We need the upper platform of an indoor camera rover, 200 a year and no moulds. Datum: chassis centre, x left, y rearward, mm.

- Supports: M3 standoffs at (±90.5, ±39.5), (±90.5, 88.5), (±35, 100).
- Camera head: a servo on M3 standoffs 25 high at (±5, 6.85) and (±5, −42.65). Its case, 20 wide and 40.4 long, is centred on (0, −17.9) and reaches 26.7 below the standoffs' tops.
- Voltmeter at (17.5, 87): display 25 x 12, M2.5 screws 12 ahead and behind.
- Rocker switch at (66, 89), long side fore and aft: cut-out 13 x 19.2, snaps into panels of 0.8 to 2.5.
- An antenna, up to 9 thick and leaning 8.5°, passes at (50.5, 47), leads at (−49.5, 50) and (0, 31), with plugs up to 16 x 8 across.

The head weighs 3.3 N with its payload. Users add 5 N of experiments and want places to screw them down.

The platform is laser-cut from 4 mm ABS sheet. With 8.3 N in the middle of the 181 mm span, the weakest section, through servo window, lead opening, meter window and two screw holes, still has 77 mm of width. The stress there is 8.3 × 181/4 / 206 mm³, under 2 MPa.

The outline is 188 x 155 mm, from y = −51.5 to 103.5. The servo would reach 1.7 mm below the deck's top face, so it gets a 20.6 x 41 mm window with 0.3 mm of play all round. The meter's window has the same play.

The switch cannot snap into 4 mm. A 17 x 23 mm pocket is milled from below round its cut-out and leaves 1.5 mm. The pocket's corners are 3 mm in radius, to suit a cutter.

Three 20 mm openings pass the antenna and leads. The antenna's is centred on (49.5, 50), about 3 mm off its axis, and still clears it by 2 mm. Eight spare 3.4 mm holes take M3 screws for experiments.

The part in FreeCAD (millimetres):

```python
"""Top deck."""

import FreeCAD as App
import Part
from FreeCAD import Vector

DECK_W, DECK_L, DECK_T, DECK_R = 188, 207, 4, 11
TOP_L = 155
POST_INSET = 3.5
POST_X, POST_END_Y = DECK_W / 2 - POST_INSET, DECK_L / 2 - POST_INSET
POST_END_X, POST_INNER_Y, POST_OUTER_Y = 35, 39.5, 88.5
FRONT_POSTS = [(s * x, -y) for s in (-1, 1) for x, y in ((POST_X, POST_OUTER_Y), (POST_END_X, POST_END_Y))]
UPPER_POSTS = [(x, -y) for x, y in FRONT_POSTS] + [(s * POST_X, t * POST_INNER_Y) for s in (-1, 1) for t in (-1, 1)]
M2_5_HOLE = 2.9
DECK_HOLE, CUT_PLAY = 3.4, 0.3  # M3 clearance, and the play of a fit, in laser-cut sheet
OPENING_D, OPENING_X, OPENING_Y, LEAD_OPENING_Y = 20, 49.5, 50, 31
OPENINGS = [(-OPENING_X, OPENING_Y), (0, LEAD_OPENING_Y), (OPENING_X, OPENING_Y)]  # for the antenna and the leads
SPARE_HOLES = [(s * x, y) for s in (-1, 1) for x, y in ((33, 20.5), (33, -37), (POST_X, 0), (POST_X, 18.5))]
SERVO_L = 40.4
SERVO_W = 20
SERVO_AX = 10.1
SERVO_HX = 49.5
SERVO_HY = 10
SERVO_MID = SERVO_L / 2 - SERVO_AX  # from the output to the middle of the case
SERVO_HOLES = [(-SERVO_MID + s * SERVO_HX / 2, t * SERVO_HY / 2) for s in (-1, 1) for t in (-1, 1)]
SERVO_PLAY = 0.3
PAN_Y = -28
METER_AT = (17.5, 87)
METER_L = 25
METER_W = 12
METER_PITCH = 24
SWITCH_AT = (66, 89)
SWITCH_CUT = (19.2, 13)
SWITCH_PANEL, SWITCH_REBATE, REBATE_R = 1.5, (17, 23), 3  # it snaps into 0.8 to 2.5 mm, so the deck is thinned from below
PAN_POSTS = [(v, PAN_Y - u) for u, v in SERVO_HOLES]
METER_SCREWS = [(METER_AT[0], METER_AT[1] + s * METER_PITCH / 2) for s in (-1, 1)]


def block(at, width, length, height, radius=0):
    """Box on z = 0, centred on a point, with its upright edges rounded."""
    box = Part.makeBox(width, length, height, Vector(at[0] - width / 2, at[1] - length / 2, 0))
    if radius:
        upright = [e for e in box.Edges if e.BoundBox.ZLength > height / 2]
        box = box.makeFillet(radius, upright)
    return box


def holes(places, diameter):
    """Cylinders through the deck."""
    return [Part.makeCylinder(diameter / 2, DECK_T, Vector(x, y, 0)) for x, y in places]


deck = block((0, (DECK_L - TOP_L) / 2), DECK_W, TOP_L, DECK_T, DECK_R)

cuts = holes(UPPER_POSTS + PAN_POSTS + SPARE_HOLES, DECK_HOLE)
cuts += holes(METER_SCREWS, M2_5_HOLE)
cuts += holes(OPENINGS, OPENING_D)
# seat of a standard servo
cuts.append(block((0, PAN_Y + SERVO_MID), SERVO_W + 2 * SERVO_PLAY, SERVO_L + 2 * SERVO_PLAY, DECK_T))
cuts.append(block(METER_AT, METER_L + 2 * CUT_PLAY, METER_W + 2 * CUT_PLAY, DECK_T))
# standard window of a 21 x 15 rocker, its long side along y
cuts.append(block(SWITCH_AT, SWITCH_CUT[1], SWITCH_CUT[0], DECK_T))
deck = deck.cut(cuts)

deck = deck.cut(block(SWITCH_AT, *SWITCH_REBATE, DECK_T - SWITCH_PANEL, REBATE_R))

result = deck
Part.show(result)
```
